A robot's right hand hides the joint between its forearm and the tray's support.
- Forearm: 25 mm rod, which ends inside the hand.
- Tray pin: 12 mm, crosses the rod 20 mm from its end. It comes from the robot's middle and ends 14 mm beyond the rod's axis.
- An M5 cap screw, head 8.5 mm, enters from above at the same crossing and must stay reachable.
- The tray's hanger passes 35 mm inboard of the rod's axis.
- The tray's load goes from pin to rod; the hand carries none.
- Guests and children touch it, so no edges or openings on the outer side. Silver, like the body.
- 200 a year.

With no load to carry, the hand can be plastic. An egg is round about the forearm's axis, so it is turned from ABS rod, then cross-drilled and painted silver. No mould is needed for 200 a year.

It is 88 mm long and 64 mm across at its widest, which leaves 3 mm to the tray's hanger. Toward the arm it narrows to a 29 mm cuff, so the step onto the rod is small.

The rod's bore is 25.2 mm and 54 mm deep, which gives the adhesive a long sleeve. The pin's hole is 13 mm, so the 12 mm pin never presses on the plastic. It stops 16 mm beyond the axis, 2 mm past the pin's end, and the outer side stays closed. A 9 mm well on top lets the screw's head and a key through.

The part in build123d (millimetres):

```python
"""Right hand. The origin lies on the forearm's axis, 8 mm short of the rod's end; z runs out of the arm, y is the top and +x points to the robot's middle."""

from build123d import *

ARM_BORE = 25.2
WELL_D = 9
HAND_CUFF, HAND_SOCKET, HAND_HOLE = 46, 8, 13
WRIST_BACK = 12
WRIST_END = 14
ON_FLOOR = (Align.CENTER, Align.CENTER, Align.MIN)
UP = (0, 0, 1)
BACK = (0, 1, 0)
ARC = "arc"
HAND_PROFILE = [(42, 0), (33.1, 19.6, ARC), (0, 32, ARC), (-HAND_CUFF, 14.5, ARC), (-HAND_CUFF, 0)]


def drill(at, along, d, depth):
    """A round hole in the part that is being built."""
    with Locations(Plane(at, z_dir=along)):
        Cylinder(d / 2, depth, align=ON_FLOOR, mode=Mode.SUBTRACT)


def contour(profile):
    """The edges of a turned profile, x along the axis and y the radius."""
    edges, way = [], Vector(0, 1)
    for a, b in zip(profile, profile[1:]):
        edges.append(Edge.make_tangent_arc(a[:2], way, b[:2]) if ARC in b else Edge.make_line(a[:2], b[:2]))
        way = edges[-1] % 1
    return edges


def turned(profile, axis=Axis.Z):
    plane = Plane.XY if axis == Axis.X else Plane.ZX
    revolve(plane * Face(Wire([*contour(profile), Edge.make_line(profile[-1][:2], profile[0][:2])])), axis)


side = -1

with BuildPart() as part:
    turned(HAND_PROFILE)
    drill((0, 0, -HAND_CUFF), UP, ARM_BORE, HAND_CUFF + HAND_SOCKET)
    drill((side * (WRIST_END + 2), 0, -WRIST_BACK), (-side, 0, 0), HAND_HOLE, 60)
    drill((0, 0, -WRIST_BACK), BACK, WELL_D, 40)

result = part.part
```
